This part carries the roller of a motorcycle chain tensioner and swings about a pivot on the vehicle.

Distances are from the pivot's axis and the part's front face.
- Pivot: a boss is riveted in, with an 18.5 mm neck and a 21 mm shoulder and rim on the two faces. Its neck is made to suit the part's thickness.
- Axle: an M8 bolt, parallel to the pivot and 142 mm from it, clamps with 12.5 kN between its head behind and a 12 mm washer in front.
- A hook of 3 mm wire pulls on one edge with 49 N, 53 mm from the pivot. It takes a plain edge up to 6 mm thick, no more than 14 mm from the centre line.
- Side thrust at the axle: 20 N along it, pulsing. Chain slaps: 60 N across it.
- Rain, salt and grit.
- 20,000 a year; press tooling must stay small.

The side thrust sizes this part. It bends the arm about the pivot with 20 × 142 = 2,840 N mm, and the section there is mostly hole.

I take S355 strip 24 mm wide, which leaves 1.5 mm outside the boss's 21 mm rim and puts the edges 12 mm from the centre line, within the hook's reach. The 18.5 mm hole leaves two webs of 2.75 mm. At 4 mm thick they see 2,840 / (5.5 × 16 / 6) = 194 MPa. At 3 mm it would be 344 MPa, practically yield.

Using the strip at its own width keeps the die small: it pierces the 8.4 mm axle hole and parts the ends. These are arcs of 19 mm radius that run out at the strip's edges and reach 16 mm beyond the pivot and 11 mm beyond the axle. The pivot hole is drilled, because its webs are narrower than the strip is thick. Tumbling takes off the burrs, and zinc plating follows.

CAD program (CadQuery, mm):

```python
"""Arm."""

import math

import cadquery as cq

CENTRES = 142
ARM_W = 24
ARM_T = 4  # the webs beside the boss bear the side thrust of 20 N at the axle; they would yield at about 37 N
ARM_NOSE = 16  # beyond the pivot
ARM_TAIL = 11  # beyond the axle
ARM_END_R = 19
ARM_EDGE_R = 0.4
AXLE_HOLE = 8.4  # ISO 273 fine for M8
NECK_D = 18.5  # as riveted, it fills the arm's drilled hole

# the end arcs meet the straight sides short of the tips
end_rise = ARM_END_R - math.sqrt(ARM_END_R**2 - (ARM_W / 2) ** 2)
x_nose = -ARM_NOSE + end_rise
x_tail = CENTRES + ARM_TAIL - end_rise

result = (
    cq.Workplane("XY")
    .moveTo(x_nose, -ARM_W / 2)
    .lineTo(x_tail, -ARM_W / 2)
    .threePointArc((CENTRES + ARM_TAIL, 0), (x_tail, ARM_W / 2))
    .lineTo(x_nose, ARM_W / 2)
    .threePointArc((-ARM_NOSE, 0), (x_nose, -ARM_W / 2))
    .close()
    .extrude(-ARM_T)
    .faces(">Z")
    .edges()
    .fillet(ARM_EDGE_R)
    .faces(">Z")
    .workplane(origin=(0, 0, 0))
    .hole(NECK_D)
    .faces(">Z")
    .workplane(origin=(CENTRES, 0, 0))
    .hole(AXLE_HOLE)
)
```
